The wearer's thumb pulls a ring, and this part turns that pull into rotation of an upright axle. Two are used, one above the other.

- Datum: the axle's axis, seen from above.
- The axle is a cross in section, with arms along x and y, 4 mm wide and 10 mm from end to end. The 4 mm are cut accurately; the 10 mm can come out up to 0.6 mm larger, because sheet thickness adds up there.
- Two pegs of 4 x 3 mm carry the ring's arm, at (46.5, 0) and (43.2, 14.1), with their long side along the line between them.
- The ring pulls with 10 N at (38.4, 35.1), 24 mm above the middle of the pair.
- The pair swings through a notch 7.6 mm high.
- All joints are pressed by hand. 6,000 a year.

Torque has to pass from a wooden axle without play, so the axle hole matters most. It is a cross with arms 3.8 mm wide that grip the accurate 4 mm edges, and 10.6 mm from end to end, so that stray sheet thickness doesn't matter. A disc of 17 mm diameter leaves almost 2.9 mm of wood at the corners of the cross.

From the disc an arm 9 mm wide, then 11 mm, runs to the first peg and bends toward the second. Three short slits cross its wider part. Both peg holes are press fits.

Two layers of 3 mm birch plywood pass the notch, laser-cut with the grain along the arm. The weakest section is at the first slit, which takes 6.2 of the 11 mm. Half the pull, 34 mm away, bends it edgewise by 5 x 34 x 6 x 11 / (3 x (11³ - 6.2³)) = 3.4 MPa. The raised ring adds at most 5 x 24 / (4.8 x 3² / 6) = 16.7 MPa flatwise. Together that is under a third of the sheet's 65 MPa.

The part in OpenSCAD (millimetres):

```openscad
// Crank.

$fn = 96;

T = 3;
T_THICK = 4;                    // width of the axle's arms
PLAY = 0.2;                     // between neighbouring layers, as much as the sheet's thickness strays
GRIP = 0.2;                     // a mortise is this much smaller than its tab or peg: between the cut edges,
FACE_GRIP = 0.1;                // and across the sheet
PEG_W = 4;
SLIT = 2.2;                     // the laser cuts no slot under 0.7 of the sheet
COLLAR_D = 17;
AXLE = T_THICK + 2 * T;
AXLE_ROOM = 3 * PLAY;
CRANK_L = 46.5;
CRANK_BEND = 103;
CRANK_HALF = 5.5;
CRANK_PEG = 14.5;
CRANK_CHEEK_HALF = 3.8;
CRANK_SLITS = [25, 31.5, 38];

EDGE_R = 5;                     // rounds the corners where the arm widens
WIDEN = [17, 22];               // the arm widens between these

function arc(centre, radius, start, end, steps = 6) =
    [for (i = [0:steps])
        let (angle = start + (end - start) * i / steps)
        centre + radius * [cos(angle), sin(angle)]];

function both_edges(half) =
    concat(half, [for (i = [len(half) - 1:-1:0]) [half[i][0], -half[i][1]]]);

// Two round ends and the tangents between them.
module bar(a, b, radius) {
    hull() {
        translate(a) circle(radius);
        translate(b) circle(radius);
    }
}

module slit(points, width = SLIT) {
    for (i = [0:len(points) - 2])
        bar(points[i], points[i + 1], width / 2);
}

// Tight hole for a peg or tab.
module mortise(length = T, thickness = T) {
    square([length - GRIP, thickness - FACE_GRIP], center = true);
}

// A cross for the axle. It grips only the cut edges of the axle's arms, so the sheet's thickness doesn't count.
module axle_hole(grip = GRIP) {
    for (angle = [0, 90])
        rotate(angle)
            square([T_THICK - grip, AXLE + AXLE_ROOM], center = true);
}

module arm() {
    slope = atan2(1, WIDEN[1] - WIDEN[0]);
    tangent = EDGE_R * tan(slope / 2);
    edge = concat(
        [[0, CRANK_HALF - 1]],
        arc([WIDEN[0] - tangent, CRANK_HALF - 1 + EDGE_R], EDGE_R, 270, 270 + slope),
        arc([WIDEN[1] + tangent, CRANK_HALF - EDGE_R], EDGE_R, 90 + slope, 90),
        [[CRANK_L, CRANK_HALF]]
    );
    polygon(both_edges(edge));
}

// Puts its children at the bend, with x towards the peg.
module at_bend() {
    translate([CRANK_L, 0]) rotate(CRANK_BEND) children();
}

linear_extrude(height = T, center = true)
    difference() {
        union() {
            circle(COLLAR_D / 2);
            arm();
            translate([CRANK_L, 0]) circle(CRANK_HALF);
            at_bend() bar([0, 0], [CRANK_PEG, 0], CRANK_CHEEK_HALF + 1);
        }
        axle_hole();
        at_bend()
            for (x = [0, CRANK_PEG])
                translate([x, 0]) mortise(length = PEG_W);
        for (x = CRANK_SLITS)
            slit([[x, 2], [x - 0.5, 0], [x + 0.3, -2]]);
    }
```
